Background: a gas burner's injector must point straight into the mouth of its air tube, and a copper tube must bring the gas to it. This part joins the two and fixes them to a sheet flange. It must be gas tight, and sits at up to 200 °C.

Datum: the flange's outer face, on the jet's axis.
- Flange: 1 mm thick, with a slot 12.4 mm wide, open at one end. The part slides in sideways and is locked by an M12 × 1 nut, 6 mm thick, on the inner side.
- Air tube: mouth 28.5 mm inside the datum. The jet's tip should stop 8 to 9 mm short of it.
- Injector: M6 × 0.75 shank 8 mm long; its tip stands 8 mm beyond its seat.
- Copper tube: 8 mm outside diameter, arriving from outside and ending 9 mm from the datum. It is held by an M12 × 1 compression nut and olive.
- 4,500 a year.

Two threaded ends and a grip for a spanner suggest hexagon bar. Brass C360 turns quickly, seals well against an olive and stands 200 °C, so the part is turned from 18 mm hexagon.

The nose is 12 mm long. With the injector's 8 mm that puts the jet 20 mm inside, 8.5 mm short of the air tube. It has an M12 × 1 thread outside for the locknut and is tapped M6 × 0.75 inside, 10 mm deep for the 8 mm shank. A relief behind the thread leaves a plain 12 mm spigot 0.8 mm long, which centres the jet in the slot instead of resting a thread there.

The hexagon is 6 mm thick and seats on the flange. Beyond it an 11 mm union carries the second M12 × 1 thread. An 8.1 mm socket, 8 mm deep, takes the tube, and its mouth has a 60° seat for the olive. A 5.2 mm bore joins the two ends.

CAD program (CadQuery, mm):

```python
"""Injector holder."""

from math import cos, radians
import cadquery as cq

FEED_SOCKET = 8.1
UNION_DEPTH = 8
HOLDER_AF, HOLDER_HEX, HOLDER_NOSE, HOLDER_UNION = 18, 6, 12, 11

HOLDER_END = HOLDER_HEX + HOLDER_UNION
HOLDER_THREAD = 12  # M12 x 1 at both ends
HOLDER_RELIEFS = [(10.6, -2.8, -0.8), (10.6, HOLDER_HEX, HOLDER_HEX + 2)]  # the first leaves a spigot, which centres the jet
HOLDER_BORE, HOLDER_TAPPED, OLIVE_SEAT = 5.2, 10, 9.8


def relieve(body, d, start, end):
    """A turned groove down to diameter d."""
    groove = cq.Workplane("XY", origin=(0, 0, start)).circle(d).circle(d / 2).extrude(end - start)
    return body.cut(groove)


holder = (
    cq.Workplane("XY", origin=(0, 0, -HOLDER_NOSE))
    .circle(HOLDER_THREAD / 2)
    .extrude(HOLDER_NOSE + HOLDER_END)
    .faces("<Z or >Z")
    .edges()
    .chamfer(0.7)
)
for relief in HOLDER_RELIEFS:
    holder = relieve(holder, *relief)

hexagon = cq.Workplane("XY").polygon(6, HOLDER_AF / cos(radians(30))).extrude(HOLDER_HEX)
holder = holder.union(hexagon)

holder = (
    holder
    .faces(">Z").workplane(origin=(0, 0, HOLDER_END))
    .hole(HOLDER_BORE)
    .faces("<Z").workplane(origin=(0, 0, -HOLDER_NOSE))
    .hole(6, HOLDER_TAPPED)  # M6 x 0.75
    .faces(">Z").workplane(origin=(0, 0, HOLDER_END))
    .cskHole(FEED_SOCKET, OLIVE_SEAT, 60, depth=UNION_DEPTH)  # 60 degree seat for the olive
)

result = holder
```
